Carries the push of an air piston out to a clamp arm. Datum: the seat on the piston assembly, z = 0, rod upward.

- Piston assembly: 12 mm bore, 3.8 mm deep below the seat. An M6 bolt comes up its centre and ends at z = 7.
- Guide bush 16 mm and a lip seal. With the rod drawn in, the cover's outer end lies at z = 38.8.
- Arm: 5.97 mm cross pin at z = 57.6, in a fork with a 6.2 mm slot whose end lies 11 mm from the pin. The arm turns from 12° below level to 80° above; its cheeks reach 8.7 mm below the pin.
- Loads: 804 N push, 603 N pull, 72 N sideways at the pin.
- The rod must not turn.
- Chips and cutting oil; one million cycles.
- 1,500 a year.

Chips will ride on this surface into a seal, so it needs a hard skin over a tough core. I use C45, turned, ground to 15.93 mm, hard chromed by 20 µm and polished.

At the foot an 11.95 mm pilot, 3.5 mm long, centres the piston. It stops 0.3 mm short of the bore's end, so the shoulder takes the push. The M6 thread is 13 mm deep for 10.5 mm of bolt.

At the top two flats leave a 6 mm tongue in the arm's fork, which also stops the rod from turning. The section beside the pin hole is about 51 mm², and the 603 N pull gives 12 MPa. The tongue ends 8 mm above the pin with 0.8 mm chamfers, so its corners clear the slot's end by about 0.6 mm.

The flats start 12 mm below the pin, under the sweeping cheeks. There the head narrows to 15 mm over a 2 mm cone that eases the seal on.

The model, in build123d:

```python
"""Rod. z = 0 is the shoulder that the piston is drawn against."""

import math
from build123d import *

STROKE = 25
RESERVE = 3.5  # stroke left when the arm is level
LEAD_IN = 0.3  # chamfer at the mouths of holes and the ends of spigots
BODY_H = 59.5
RECESS_DEPTH = 8.4
RING_EDGE = 2.6
RING_GROOVE_W = 1.6
FLANGE_H = RECESS_DEPTH - RING_EDGE - RING_GROOVE_W
BOSS_H = 3.9
ROD_SEAL_GROOVE_W = 3
ROD_SEAL_LAND = 0.8
BUSH_L = 8
CUSHION_H = 2
CUSHION_TRAVEL = 1.2  # that a cushion may give before metal meets metal
PILOT_D = 12
BOLT_D = 6
PIN_D = 6
B_TO_C = 23
C_HEIGHT = 17
ROD_D = 16
ROD_GROUND_D = ROD_D - 0.07  # f7 once it carries 20 um of chrome
HEAD_D, HEAD_CHAMFER, HEAD_CONE = 15, 0.8, 2  # the cone eases the rod seal on
TONGUE_T, TONGUE_BELOW, TONGUE_ABOVE = 6, 12, 8
ROD_PILOT_D, ROD_PILOT_L = PILOT_D - 0.05, 3.5
ROD_TAP_DEPTH, ROD_CORE, ROD_CORE_DEPTH = 13, 5, 16
COVER_TOP = FLANGE_H + BOSS_H
ROD_SEAL_HEEL = COVER_TOP - ROD_SEAL_LAND
BUSH_TOP = ROD_SEAL_HEEL - ROD_SEAL_GROOVE_W - ROD_SEAL_LAND
ROD_NECK_H = BUSH_L - BUSH_TOP
PISTON_STACK = BODY_H - 2 * (RECESS_DEPTH + CUSHION_H) - STROKE
RETAINER_WELL = ROD_NECK_H - CUSHION_H + CUSHION_TRAVEL
PISTON_Z = RECESS_DEPTH + CUSHION_H + STROKE - RESERVE
ROD_Z = PISTON_Z + PISTON_STACK - RETAINER_WELL
C_Z = BODY_H + C_HEIGHT
A_Z = C_Z + B_TO_C
ROD_TO_A = A_Z - ROD_Z
ON_BASE = (Align.CENTER, Align.CENTER, Align.MIN)


def turned(outline, mode=Mode.ADD):
    """Revolves a closed outline of (radius, z) about z, in the part being built."""
    with BuildSketch(Plane.XZ, mode=Mode.PRIVATE) as half:
        with BuildLine():
            Polyline(*outline, close=True)
        make_face()
    revolve(half.sketch, axis=Axis.Z, mode=mode)


def chamfered_hole(d, length, plane):
    """A through hole with a lead-in at both mouths, centred on the plane and square to it."""
    r, end = d / 2, length / 2
    with BuildSketch(Plane(plane.origin, x_dir=plane.x_dir, z_dir=-plane.y_dir), mode=Mode.PRIVATE) as half:
        Polygon((0, -end), (r + LEAD_IN, -end), (r, LEAD_IN - end), (r, end - LEAD_IN), (r + LEAD_IN, end), (0, end), align=None)
    revolve(half.sketch, axis=Axis(plane.origin, plane.z_dir), mode=Mode.SUBTRACT)


def drill_point(d):
    """Length of a 118 degree drill's point."""
    return d / 2 / math.tan(math.radians(59))


r, head, pilot = ROD_GROUND_D / 2, HEAD_D / 2, ROD_PILOT_D / 2
shoulder, top, foot = ROD_TO_A - TONGUE_BELOW, ROD_TO_A + TONGUE_ABOVE, -ROD_PILOT_L
with BuildPart() as rod:
    turned([(0, foot), (pilot - LEAD_IN, foot), (pilot, foot + LEAD_IN), (pilot, 0), (r, 0), (r, shoulder - HEAD_CONE),
            (head, shoulder), (head, top - HEAD_CHAMFER), (head - HEAD_CHAMFER, top), (0, top)])
    with Locations((0, (TONGUE_T + ROD_D) / 2, shoulder), (0, -(TONGUE_T + ROD_D) / 2, shoulder)):
        Box(ROD_D, ROD_D, top - shoulder, align=ON_BASE, mode=Mode.SUBTRACT)
    chamfered_hole(PIN_D, TONGUE_T, Plane.XZ.shift_origin((0, 0, ROD_TO_A)))
    turned([(0, foot), (BOLT_D / 2, foot), (BOLT_D / 2, foot + ROD_TAP_DEPTH), (ROD_CORE / 2, foot + ROD_TAP_DEPTH),
            (ROD_CORE / 2, foot + ROD_CORE_DEPTH), (0, foot + ROD_CORE_DEPTH + drill_point(ROD_CORE))], Mode.SUBTRACT)

result = rod.part
```
